A pool cleaner's steering cam has to turn once for every 400 turns of its water rotor, in six equal steps. Five identical gears make the chain between them. They sit alternately on two fixed 5 mm pins, 26 mm apart, each starting 3.6 mm further out than the one before.

The first is driven, at 26 mm centres, by a 14-tooth pinion of module 1, 20°, shift +0.3. The last drives the cam's wheel: 38 teeth, shift −0.3, with a face that starts 3.6 mm further out and is 4 mm wide. That last gear passes 0.17 N m; the first turns at 110 rpm. The pins stand in pool water with fine sand, and there is no lubricant. Ten per cleaner make 150,000 a year.

Six equal steps to 400 need 2.71 each, which is 38 to 14 teeth. Wheel and pinion are one injection moulding in acetal, which runs in water without grease.

The 3.6 mm step sets the lengths. The wheel is 2.8 mm wide, which leaves 0.8 mm to its neighbour on the other pin. The pinion runs from 2.8 to 6.9 mm and covers the whole face of the next wheel. The hub is 7.1 mm long, and the next gear on the same pin starts 7.2 mm on, so the gears space each other with 0.1 mm of play and need no washers. The hub stands 0.2 mm above the pinion's teeth, so hubs rub and teeth don't.

The last pinion is loaded most: 0.17 / 0.007 = 24 N over 3.3 mm of face, or 24 / (3.3 × 1 × 0.28) = 26 MPa. The bore is 5.2 mm, loose enough for fine sand at these speeds.

The model, in CadQuery:

```python
"""Reduction gear. One stage of the cam's train, wheel and pinion in one"""

import math
import cadquery as cq

PIN_D = 5
PIN_BOSS_D = 9
MODULE, PINION_Z, WHEEL_Z, SHIFT, BACKLASH = 1, 14, 38, 0.3, 0.16
STACK_STEP = 3.6
STACK_FACE = 2.8


def polar(at, radius, degrees):
    return (at[0] + radius * math.cos(math.radians(degrees)), at[1] + radius * math.sin(math.radians(degrees)))


def teeth(count, module, shift, z=0.0, tip=1.0, root=1.25, backlash=BACKLASH):
    """The outline of a 20 degree involute gear with a tooth on +X."""
    angle = math.radians(20)
    pitch = module * count / 2
    base, outer, inner = pitch * math.cos(angle), pitch + module * (tip + shift), pitch - module * (root - shift)
    thick = module * (math.pi / 2 + 2 * shift * math.tan(angle)) - backlash / 2
    involute = lambda a: math.tan(a) - a
    half = lambda r: math.degrees(thick / (2 * pitch) + involute(angle) - involute(math.acos(min(base / r, 1))))
    at = lambda r, way, k: polar((0, 0), r, 360 * k / count + way * half(r))
    middle = base + 0.4 * (outer - base)
    outline = cq.Workplane("XY", origin=(0, 0, z)).moveTo(*at(inner, -1, 0))
    for k in range(count):
        if k:
            outline = outline.lineTo(*at(inner, -1, k))
        outline = (
            outline.lineTo(*at(base, -1, k))
            .threePointArc(at(middle, -1, k), at(outer, -1, k))
            .lineTo(*at(outer, 1, k))
            .threePointArc(at(middle, 1, k), at(base, 1, k))
            .lineTo(*at(inner, 1, k))
        )
    return outline.close()


length = 2 * STACK_STEP - 0.1
wheel = teeth(WHEEL_Z, MODULE, -SHIFT).extrude(STACK_FACE)
pinion = teeth(PINION_Z, MODULE, SHIFT, STACK_FACE).extrude(length - STACK_FACE - 0.2)
boss = cq.Workplane("XY", origin=(0, 0, STACK_FACE)).circle(PIN_BOSS_D / 2).extrude(length - STACK_FACE)

# A running fit on a gear pin
bore = cq.Workplane("XY").circle((PIN_D + 0.2) / 2).extrude(length)

result = wheel.union(pinion).union(boss).cut(bore)
```
